The mast of a tilting bale carrier is pulled forward at its top by a winch rope. Two braces, one on each side, pass that pull to the legs that hold the bale. Heights are from the hinge axis and widths from the middle plane.
- The mast is a 50 mm square upright tube, so its side faces are 25 mm out.
- The leg is a 60 × 40 mm tube, 40 mm deep fore and aft, that leans inward at 17°. Its centreline ends 325 mm up and 213 mm out, and its end can be cut to suit.
- The rope pulls the mast forward with 4.1 kN at 959 mm. The mast's foot is held at hinge height.
- The joints are welded and the frame is used outdoors.
- 1,000 pieces a year are required.

A steeper brace holds the mast higher up but is longer itself. At 45° it meets the mast 513 mm up, and its centreline is 265 mm long.

The mast then levers on the braces with 4.1 × 959 / 513 = 7.7 kN, or 3.8 kN each, acting forward and so across the brace. If the leg end did all the holding, the moment would be 3.8 × 265 = 1.0 kNm. Tube of 60 × 40 with 4 mm walls has 8.1 cm³ in that direction, which gives 125 MPa. S355 has room to spare.

The 60 × 40 outside matches the leg, so the two meet edge to edge. The lower end is mitred at 14°, half the difference between 45° and 17°. The upper end is sawn at 45° and lies flat on the mast's side, where the slant gives an 85 mm long joint to weld.

The part in FreeCAD (millimetres):

```python
"""Brace. It lies along x, from the origin where its centreline meets the leg's; y points down and inward, z fore and aft."""

import FreeCAD as App
import Part
from FreeCAD import Vector
from math import radians, sin, tan


def sind(a): return sin(radians(a))


def tand(a): return tan(radians(a))


def rounded_bar(x, length, w, h, r):
    bar = Part.makeBox(length, w, h, Vector(x, -w / 2, -h / 2))
    return bar.makeFillet(r, [e for e in bar.Edges if e.BoundBox.XLength > length / 2])


# sections: w, h, wall, r
BOX_50 = (50, 50, 5, 8)
BOX_60_40 = (60, 40, 4, 8)
SPEAR_Y = 390
SPEAR_Z = -255
KNEE_Z, LEG_ANGLE, BRACE_ANGLE = 325, 17, 45
KNEE_Y = SPEAR_Y - (KNEE_Z - SPEAR_Z) * tand(LEG_ANGLE)
KNEE_MITRE = (BRACE_ANGLE - LEG_ANGLE) / 2
# cut: section, length, start, end
BRACE = (BOX_60_40, (KNEE_Y - BOX_50[0] / 2) / sind(BRACE_ANGLE), KNEE_MITRE, BRACE_ANGLE - 90)

section, length, start, end = BRACE
w, h, wall, r = section

outer = rounded_bar(-w, length + 2 * w, w, h, r)
bore = rounded_bar(-w, length + 2 * w, w - 2 * wall, h - 2 * wall, r - wall)
tube = outer.cut(bore)

# the side view between the two mitres
side = Part.makePolygon([
    Vector(-w * tand(start), -w, -h),
    Vector(length - w * tand(end), -w, -h),
    Vector(length + w * tand(end), w, -h),
    Vector(w * tand(start), w, -h),
    Vector(-w * tand(start), -w, -h),
])
mitred = Part.Face(side).extrude(Vector(0, 0, 2 * h))

result = tube.common(mitred)
Part.show(result)
```
